Where a robot's cable bundle crosses the elbow joint, it swings in a free bow. A support on the elbow housing has to hold the bow's end well clear of the lower arm.
1. Housing: a machined pad, 70 mm wide, from x = −45 to +33 mm, with M8 threads at x = ±14 on its centre line. Datum: midway between them. Past x = −45 the housing ends, and a motor lies 8 mm below the level of the pad.
2. The bundle is held by a bought clamp, foot 30 × 50 mm, with two M6 screws 33 mm apart along x. Its seat is parallel to the pad, 121 mm out from it, centred at x = −165. The bundle crosses at right angles to x.
3. Pull: up to 100 N square to the clamp's seat, reversing with each move.
4. Dust; painted surroundings.
5. 800 needed a year.

The clamp's seat is parallel to the pad but 121 mm out and 165 mm to the side. One strip with two right-angle bends makes that step, without welding.

The strip is S235, 50 mm wide and 6 mm thick. Its worst place is the screw hole nearer the clamp: 100 N × 151 mm on a net width of 41 mm gives 15,100 / (41 × 6² / 6) = 61 MPa, low enough for a load that reverses.

The inside bend radius is 9 mm, 1.5 thicknesses, so the steel doesn't crack. The riser stands at x = −52. The flat of the foot therefore ends at x = −40, 5 mm inside the pad's edge, and the bend stays clear of the screw head. The bend itself overhangs the edge by 10 mm, above the motor.

The clamp's M6 threads are cut in the outer leg, which leaves nothing to hold behind it when the clamp is closed. The blank is laser-cut, bent, tapped, tumbled and painted.

The model, in FreeCAD:

```python
"""Elbow bracket."""

import FreeCAD as App
import Part
from FreeCAD import Vector

Y, Z = Vector(0, 1, 0), Vector(0, 0, 1)
CLEAR = {3: 3.4, 4: 4.5, 5: 5.5, 6: 6.6, 8: 9, 10: 11, 12: 13.5, 16: 17.5, 20: 22}  # ISO 273, medium
CLAMP_APART = 33


def outline(points):
    """A face through (x, y) or (x, y, radius of that right-angled corner)."""
    corners = [Vector(p[0], p[1], 0) for p in points]
    arcs, ends = [], []
    for k, p in enumerate(points):
        corner = corners[k]
        if len(p) == 2:
            arcs.append(None)
            ends.append((corner, corner))
            continue
        radius = p[2]
        u = (corners[k - 1] - corner).normalize()
        v = (corners[(k + 1) % len(corners)] - corner).normalize()
        start, end = corner + u * radius, corner + v * radius
        middle = corner + (u + v) * radius - (u + v).normalize() * radius
        arcs.append(Part.Arc(start, middle, end).toShape())
        ends.append((start, end))
    edges = []
    for k, arc in enumerate(arcs):
        if arc:
            edges.append(arc)
        edges.append(Part.LineSegment(ends[k][1], ends[(k + 1) % len(ends)][0]).toShape())
    return Part.Face(Part.Wire(edges))


def folded(path, thick, wide):
    """A strip bent at right angles along its middle line, with an inside radius of 1.5 thicknesses; its width lies along z."""
    path = [Vector(x, y, 0) for x, y in path]
    ways = [(b - a).normalize() for a, b in zip(path, path[1:])]
    sides = []
    for side in (1, -1):
        lefts = [Z.cross(w) * (side * thick / 2) for w in ways]
        start, end = path[0] + lefts[0], path[-1] + lefts[-1]
        points = [(start.x, start.y)]
        for k in range(1, len(ways)):
            inside = ways[k - 1].cross(ways[k]).z * side > 0
            corner = path[k] + lefts[k - 1] + lefts[k]
            points.append((corner.x, corner.y, thick * (1.5 if inside else 2.5)))
        sides.append(points + [(end.x, end.y)])
    face = outline(sides[0] + sides[1][::-1])
    face.translate(Vector(0, 0, -wide / 2))
    return face.extrude(Z * wide)


SIDE_SCREWS = [(-14, 0), (14, 0)]
BRACKET_THICK = 6
ELBOW_BRACKET = [(28, BRACKET_THICK / 2), (-52, BRACKET_THICK / 2), (-52, 118), (-205, 118)], 50
ELBOW_CLAMP = Vector(-165, ELBOW_BRACKET[0][-1][1] + BRACKET_THICK / 2, 0)
ELBOW_HOLES = [
    Part.makeCylinder(CLEAR[8] / 2, BRACKET_THICK, Vector(x, BRACKET_THICK, 0), -Y)
    for x, _ in SIDE_SCREWS
]
ELBOW_TAPS = [
    Part.makeCylinder(6 / 2, BRACKET_THICK + 2, ELBOW_CLAMP + Vector(x, 0, 0), -Y)
    for x in (-CLAMP_APART / 2, CLAMP_APART / 2)
]


def make_bracket(path, wide, cuts, thick=BRACKET_THICK):
    return folded(path, thick, wide).cut(cuts)


result = make_bracket(*ELBOW_BRACKET, ELBOW_HOLES + ELBOW_TAPS)
Part.show(result)
```
